- King pin of a rover model: an end axle beam steers on it and hangs from it when the model is lifted.
- Datum: beam's underside; heights upwards in mm.
- Beam: 0 to 3.0, round bore 5.2. It turns 12° each way and must stay free on sheet from 2.9 to 3.1.
- Spacer washer: 3.1 to 6.1, with a 3 × 3 hole. It needs a definite stop, so that the builder can't clamp the beam.
- Chassis: 6.1 to 9.1, with a 3 × 3 hole. The floor may close it on top.
- Table: 9.9 below.
- Load: 25 N sideways at the beam's mid-thickness; up to 90 N if a wheel is forced against the steering stop.
- It goes in from below, by thumb, without glue.
- Dry rooms. 40,000 a year.

One flat piece does three jobs along its length. It is 3 mm birch plywood, laser-cut, with the grain lengthwise.

**Head.** It is 7.4 mm wide and 2.0 mm high, overlaps the bore by 1.1 mm on each side and carries the beam when the model is lifted.

**Journal.** It is 4.0 × 3 mm, 5.0 mm across corners in the 5.2 mm bore. Its length of 3.4 mm ends in a step where the spacer stops, which leaves the beam 0.4 mm of play. A short taper leads the spacer's side of the journal into the bore.

**Shank.** It is 3.1 mm wide for the 3.0 mm holes and ends flush with the chassis. Its slit, with its round end, is only 1.3 mm deep, so the lower 1.7 mm of the chassis grips solid wood. The sideways load bends it at the chassis's underside: 25 × 4.6 / 4.8 = 24 MPa, which it stands. The 90 N gives 86 MPa and may break it, so this key misses that load, and the 3 × 3 mm holes leave no room for a thicker shank.

**For the lead engineer to decide before the key is made.** With holes of 4.5 × 3 mm in spacer and chassis, the shank can grow to 4.6 mm: 90 × 4.6 / 10.6 = 39 MPa, which it stands. The journal then grows to 5.5 mm, the head to 8.7 mm and the beam's bore to 6.5 mm, in a boss 1.3 mm wider. All four pieces must change together, or the key won't go in.

The part in CadQuery (millimetres):

```python
"""Pivot key. King pin. The spacer stops on the journal's step, which sets the beam's end play; the shank is solid where the chassis grips it. Drawn with +y upwards from the head's top, which lies 0.3 below the beam's underside."""

import cadquery as cq

T = 3.0  # sanded three-ply, gauged for each batch
KERF = 0.15  # a slit is one pass of the beam; measured for each batch, because it sets every press fit
GRIP = 0.1  # a tab is this much wider than its notch or hole
PLAY = 0.2
TAB = 3.0
TIP_R = 0.7
JOURNAL = 4.0
LEAD_IN = (0.5, 0.1)  # length and depth of the taper ahead of a step
WHEEL_R = 11.4
PIVOT_HEAD = (7.4, 2.0)
HEAD_GAP, PIVOT_SLIT = 0.3, 1.2
AXLE_Z = WHEEL_R
BEAM_Z = AXLE_Z - T / 2
SPACER_Z = BEAM_Z + T + PLAY / 2


def tab(width=TAB, length=T, split=T - KERF):
    """A tab that rises along +y from the origin: rounded tips lead it in, and a slit lets it give."""
    return (
        cq.Workplane("XY")
        .box(width + GRIP, length, T, centered=(True, False, False))
        .edges("|Z and >Y")
        .fillet(TIP_R)
        .cut(slit(length - split, length + 1))
    )


def land(width, length):
    """A seat or journal that rises along +y from the origin. A taper leads onto it, and its end is the step that stops the next piece."""
    half = [(width / 2, 0), (width / 2, length - LEAD_IN[0]), (width / 2 - LEAD_IN[1], length)]
    return (
        cq.Workplane("XY")
        .polyline(half + [(-x, y) for x, y in half[::-1]])
        .close()
        .extrude(T)
    )


def slit(start, end):
    """The track of the beam, one kerf wide."""
    return (
        cq.Workplane("XY")
        .center(0, (start + end) / 2)
        .slot2D(end - start + KERF, KERF, 90)
        .extrude(T)
    )


journal = SPACER_Z - BEAM_Z + HEAD_GAP
width, height = PIVOT_HEAD
head = (
    cq.Workplane("XY")
    .moveTo(-width / 2, -height / 3)
    .lineTo(-width / 2, 0)
    .lineTo(width / 2, 0)
    .lineTo(width / 2, -height / 3)
    .threePointArc((0, -height), (-width / 2, -height / 3))
    .close()
    .extrude(T)
    .edges("|Z")
    .fillet(0.35)
)

result = (
    head
    .union(land(JOURNAL, journal))
    .union(tab(length=journal + 2 * T, split=PIVOT_SLIT))
)
```
